Background: a brake's turning half is keyed to a shaft and carries its armature on a flat ring spring. Design the piece on the shaft. Datum: the face where the spring lies.
- Shaft 60 k6, key 18 x 11 to DIN 6885, up to 550 Nm in both directions. Shims on a shaft shoulder meet one end, a clamping washer the other.
- Room: 46 mm towards the wall, inside the armature's 125 bore and, from 14 mm on, the stator's, also 125; 21 mm the other way. Near the wall a circlip DIN 472, 125 x 4, may sit in the stator's bore and narrow it to about 107.
- Four rivets on a 210 circle, at 45° to the key and every 90°, hold the spring. Shank 12.2; a 90° head begins 5.6 from the datum, reaches 20 across and ends at 10. It must not stand out.
- Between them, in line with the key, four rivet tails, 18 across and 4.5 high, move freely.
- Some users need an M10 set screw.
- 2,000 a year.

A wide flange on a short boss wastes a lot of bar, so I forge it in S235, then turn, drill, tap, broach and zinc plate it. The keyway runs right through for the broach.

The boss points towards the wall, where the room is. The hub is 55 long in all, 44 of it beyond the spring's face. At 550 Nm the key's flank bears about 18,300 / (53 x 4) = 86 N/mm², which mild steel stands. The boss is 105 across, 10 mm clear of the armature's bore, and leaves at least 13 mm of steel round the keyway. A 3 mm fillet joins it to the flange. Its end tapers to 98 over the last 6 mm, to clear the circlip.

The flange is 250 by 11, so the rivet heads end 1 mm below its back in 23 mm countersinks. Four 22 mm holes give the moving tails 2 mm all round. The M10 hole is opposite the keyway, 20 from the boss's end. The stator hides it there, so the screw serves only where the stator goes on last.

The model, in CadQuery:

```python
"""Hub. z = 0 is its back, 11 mm behind the face where the spring lies; the boss points to +Z, the keyway to +X."""

import cadquery as cq

EDGE, LEAD_IN = 0.5, 1  # chamfers on rims and at the mouths of bores
DISC_D, HUB_T, HUB_L = 250, 11, 55
BOSS_D, BOSS_FILLET = 105, 3
BOSS_TIP_D, BOSS_CHAMFER = 98, 6  # the boss's end face, and the height of the chamfer round it
BORE, KEY_W, KEY_DEPTH = 60, 18, 4.4  # H7, keyway DIN 6885 for a key 18 x 11
SCREW_Z = 35  # opposite the key; only for a stator that goes on last, on an end cover: otherwise the screw stays clear of the shaft
SCREW_D = 10
ARMATURE_T = 11.5
RIVETS, RIVET_CIRCLE = 4, 210
RIVET_PITCH = 180 / RIVETS
RIVET_HOLE = 12.2
TAIL_ROOM = 22
SINK_D = 24
HUB_SINK_D = SINK_D - 2 * (ARMATURE_T - HUB_T)  # the same rivet suits both discs


def hub_section():
    return (
        cq.Workplane("XZ")
        .moveTo(BORE / 2 + LEAD_IN, 0)
        .lineTo(DISC_D / 2 - EDGE, 0)
        .lineTo(DISC_D / 2, EDGE)
        .lineTo(DISC_D / 2, HUB_T - EDGE)
        .lineTo(DISC_D / 2 - EDGE, HUB_T)
        .lineTo(BOSS_D / 2 + BOSS_FILLET, HUB_T)
        .tangentArcPoint((-BOSS_FILLET, BOSS_FILLET), relative=True)
        .lineTo(BOSS_D / 2, HUB_L - BOSS_CHAMFER)
        .lineTo(BOSS_TIP_D / 2, HUB_L)
        .lineTo(BORE / 2 + LEAD_IN, HUB_L)
        .lineTo(BORE / 2, HUB_L - LEAD_IN)
        .lineTo(BORE / 2, LEAD_IN)
        .close()
    )


keyway = cq.Workplane("XY").box(BORE / 2 + KEY_DEPTH, KEY_W, HUB_L, centered=(False, True, False))
screw_hole = cq.Workplane("YZ").center(0, SCREW_Z).circle(SCREW_D / 2).extrude(-BOSS_D / 2)

hub = hub_section().revolve(360, (0, 0), (0, 1)).cut(keyway).cut(screw_hole)

# room for the tails of the armature's rivets
hub = (
    hub.faces("<Z").workplane(origin=(0, 0, 0))
    .polarArray(RIVET_CIRCLE / 2, 0, 360, RIVETS)
    .hole(TAIL_ROOM)
)

# countersunk from the back
hub = (
    hub.faces("<Z").workplane(origin=(0, 0, 0))
    .polarArray(RIVET_CIRCLE / 2, RIVET_PITCH, 360, RIVETS)
    .cskHole(RIVET_HOLE, HUB_SINK_D, 90)
)

result = hub
```
